In a toy robot a steel bar pushes and pulls the neck from side to side, and this pin joins the bar to a plastic fork on the neck. Down from the top of the fork, the upper cheek lies from 0 to 2.35 mm, the bar from 2.6 to 5.1 and the lower cheek from 5.35 to 7.3; bar and fork get their holes to suit, and only the top can be reached. The bar loads the pin with up to 91 N, in both directions (70 from the drive before its clutch slips, 21 from the springs that centre the bar), and turns on it by some 20° either way about once in two seconds, without service. 50,000 a year.

The bar is steel and turns on the pin with little grease, so a steel pin would tend to gall. Brass runs well against steel and is strong enough here.

The pin is 3 mm thick. Taken as a beam between the middles of the cheeks, 5.15 mm apart, it sees 91 x 5.15 / 4 = 117 N mm, which is 44 MPa. Under the bar the pressure is 91 / (3 x 2.5) = 12 MPa, modest for a slow swing.

A length of 7.5 mm fills both cheeks and ends 0.2 mm below the lower one, so the pin is held at both ends. It has no head: it is pressed from above into slightly tight holes until flush, and a knurl over its top 2.3 mm grips the upper cheek. The ends narrow to 2.4 mm to start it straight. Cutting it from wire and forming the ends in a header wastes almost no brass.

The part in FreeCAD (millimetres):

```python
"""Bar pin. Brass, as the steel bar turns on it. z runs down from the top of the fork; the knurl is listed, not drawn."""

import FreeCAD as App
import Part
from FreeCAD import Vector


def turned_part(profile):
    points = [Vector(x, 0, z) for x, z in profile]
    face = Part.Face(Part.makePolygon(points + points[:1]))
    return face.revolve(Vector(0, 0, 0), Vector(0, 0, 1), 360)


PINS = {"Bar pin": (3, 7.5, [(0, 2.3)])}  # diameter, length, knurls


def pin_profile(d, length):
    return [(0, 0), (0.4 * d, 0), (d / 2, 0.1 * d), (d / 2, length - 0.1 * d), (0.4 * d, length), (0, length)]


def dowel(d, length):
    return turned_part(pin_profile(d, length))


result = dowel(*PINS["Bar pin"][:2])
Part.show(result)
```
